This is the shallow housing at the base of a plug-in fan tray. It guides two spring-loaded latches and carries the fan frame. Datum: inner face of the flat cover that closes it, z into the tray, x from the middle, y = 0 at the fan frame's front.

- Bay: x = ±92.5, y = -23.7 to 42.3.
- Fan frame: steel, stands at z = 11.7 on a foot at y = 1.6 to 22, with 3.2 mm locating holes at x = ±30.5, y = 13, and on two heels at x = ±79.2 to ±90.6, y = 24.5 to 37.5. Foot and heels are spot-welded down.
- Cover: held by six M3 countersunk screws at x = 0 and ±75, y = -17.5 and 36.
- Latches: 27 wide, 10.6 high, centred on y = -0.1. Their ends rest at x = ±90.6 and must stop after 4.2 mm inward. Hooks 21 wide pass out through the ends, z = 2.4 to 9.5. Each latch has slots open toward +z, 6.5 either side of its centreline, at least 1.6 wide, whose outer end lies at x = 88.9 at rest.

Springs push the latches outward with up to 11 N. Each latch also presses toward +z with 10 N. Yearly need: 20,000.

The box has to be a slideway, two stops and a base for welding at once. Folded from 0.8 mm galvanised steel in a progressive die, it is 182.8 long and 65.5 front to back, with open corners so the folds do not meet.

Each end wall has a notch 22.2 wide. The hook passes, but the 27 mm latch body catches by 2.4 mm on either side: that is the outer stop. For the inner stop a tab, 10 mm long, is lanced from the roof and hangs in the latch's slot. Its end stands 4.2 mm from the slot's end, and its sides guide the latch.

The roof lies 0.3 mm above the latches and takes their 10 N. Two half-sheared pegs, 3 mm across and 0.4 high, locate the fan frame for spot welding.

The long walls turn in as 9.5 mm lips with six tapped collars for the cover's screws. The front lip ends 0.4 mm beside the latches.

The model, in FreeCAD:

```python
"""Latch box. Origin: on the cover's outer face, 0.8 below its inner face, under the middle of the fan frame's front."""

import FreeCAD as App
import Part
from FreeCAD import Vector
from math import radians, tan

T, BEND_R, CORNER_R, TAB_R = 0.8, 0.8, 0.6, 2
KNEE = BEND_R + T  # outside radius of a fold
PLAY = 0.4
WALL = 1.5
DRAFT = 1
M3 = 3
COLLAR_H = 1
FAN_PITCH = 61
WIDTH = 184.4
RELIEF = 2
PEG_D = 3
PEG_H = 0.4
PEG_Y = 13
BOX_L = WIDTH - 2 * T
BOX_TOP = 12.5
BOX_FRONT = -23.5
BOX_REAR, LIP, LIP_HOLE, LIP_PITCH = 42, 9.5, 6, 75
GUIDE_W, GUIDE_L, GUIDE_OFFSET = 10, 7, 6.5
HOOK_W = 21
HOOK_TOP = 9.5
LATCH_W = 27
TRAVEL = 4.2
HOOK_PLAY = 0.6
LATCH_PLAY = 0.3
LATCH_H = BOX_TOP - 2 * T - LATCH_PLAY
LATCH_END = BOX_L / 2 - T
LATCH_Y = BOX_FRONT + LIP + PLAY + LATCH_W / 2
GUIDE_X = LATCH_END - WALL - LATCH_H * tan(radians(DRAFT)) - TRAVEL - GUIDE_W / 2
GUIDE_Y = LATCH_Y + GUIDE_OFFSET
PEGS = [(side * FAN_PITCH / 2, PEG_Y) for side in (-1, 1)]
COVER_SCREWS = [(x, y) for x in (-LIP_PITCH, 0, LIP_PITCH) for y in (BOX_FRONT + LIP_HOLE, BOX_REAR - LIP_HOLE)]

X, Y, Z = Vector(1, 0, 0), Vector(0, 1, 0), Vector(0, 0, 1)


def span(x0, x1, y0, y1, z0, z1):
    """A block between limits."""
    return Part.makeBox(x1 - x0, y1 - y0, z1 - z0, Vector(x0, y0, z0))


def fillet_along(shape, axis, radius, low=-1000, high=1000):
    """Round the straight edges along an axis whose middles lie between two heights."""
    edges = [
        e
        for e in shape.Edges
        if isinstance(e.Curve, Part.Line)
        and abs(e.Curve.Direction.dot(axis)) > 0.999
        and low < e.CenterOfMass.z < high
    ]
    return shape.makeFillet(radius, edges)


def discs(points, diameter, z, height):
    """Upright cylinders at the points."""
    return [Part.makeCylinder(diameter / 2, height, Vector(x, y, z)) for x, y in points]


side = BOX_L / 2
half, eave = side - RELIEF, BOX_TOP - KNEE
front, rear, notch = BOX_FRONT + RELIEF, BOX_REAR - RELIEF, HOOK_W / 2 + HOOK_PLAY

# roof, front and rear walls, and lips
box = fillet_along(span(-side, side, BOX_FRONT, BOX_REAR, T, BOX_TOP), X, KNEE)
inside = span(-side, side, BOX_FRONT + T, BOX_REAR - T, 2 * T, BOX_TOP - T)
box = box.cut(fillet_along(inside, X, BEND_R))
box = box.cut(span(-side, side, BOX_FRONT + LIP, BOX_REAR - LIP, T, 2 * T))
box = fillet_along(box, Z, TAB_R, high=2 * T)
box = box.cut(span(half, side, BOX_FRONT, BOX_REAR, BOX_TOP - RELIEF, BOX_TOP))
box = box.cut(span(-side, -half, BOX_FRONT, BOX_REAR, BOX_TOP - RELIEF, BOX_TOP))

# end walls, notched for the hook
ends = fillet_along(span(-side, side, front, rear, 2 * T + PLAY, BOX_TOP), Y, KNEE, low=eave)
inside = span(-side + T, side - T, front, rear, 2 * T + PLAY, BOX_TOP - T)
ends = ends.cut(fillet_along(inside, Y, BEND_R, low=eave))
ends = ends.cut(span(-side, side, LATCH_Y - notch, LATCH_Y + notch, T, T + HOOK_TOP + LATCH_PLAY))
ends = fillet_along(ends, X, CORNER_R, high=eave - 0.1)
box = box.fuse(ends).removeSplitter()

# a lanced tab guides the latch and stops the squeeze
for x in (-GUIDE_X, GUIDE_X):
    x0, x1 = x - GUIDE_W / 2, x + GUIDE_W / 2
    box = box.cut(span(x0, x1, GUIDE_Y, GUIDE_Y + GUIDE_L, BOX_TOP - T, BOX_TOP))
    box = box.fuse(span(x0, x1, GUIDE_Y - T / 2, GUIDE_Y + T / 2, BOX_TOP - T / 2 - GUIDE_L, BOX_TOP - T / 2))

# tapped collars
box = box.fuse(discs(COVER_SCREWS, M3 + T, 2 * T, COLLAR_H))
box = box.cut(discs(COVER_SCREWS, M3, 2 * T - COLLAR_H, 2 * COLLAR_H))

# half-sheared pegs locate the fan frame
box = box.fuse(discs(PEGS, PEG_D, BOX_TOP, PEG_H))
box = box.cut(discs(PEGS, PEG_D, BOX_TOP - T, PEG_H))

result = box.removeSplitter()
Part.show(result)
```
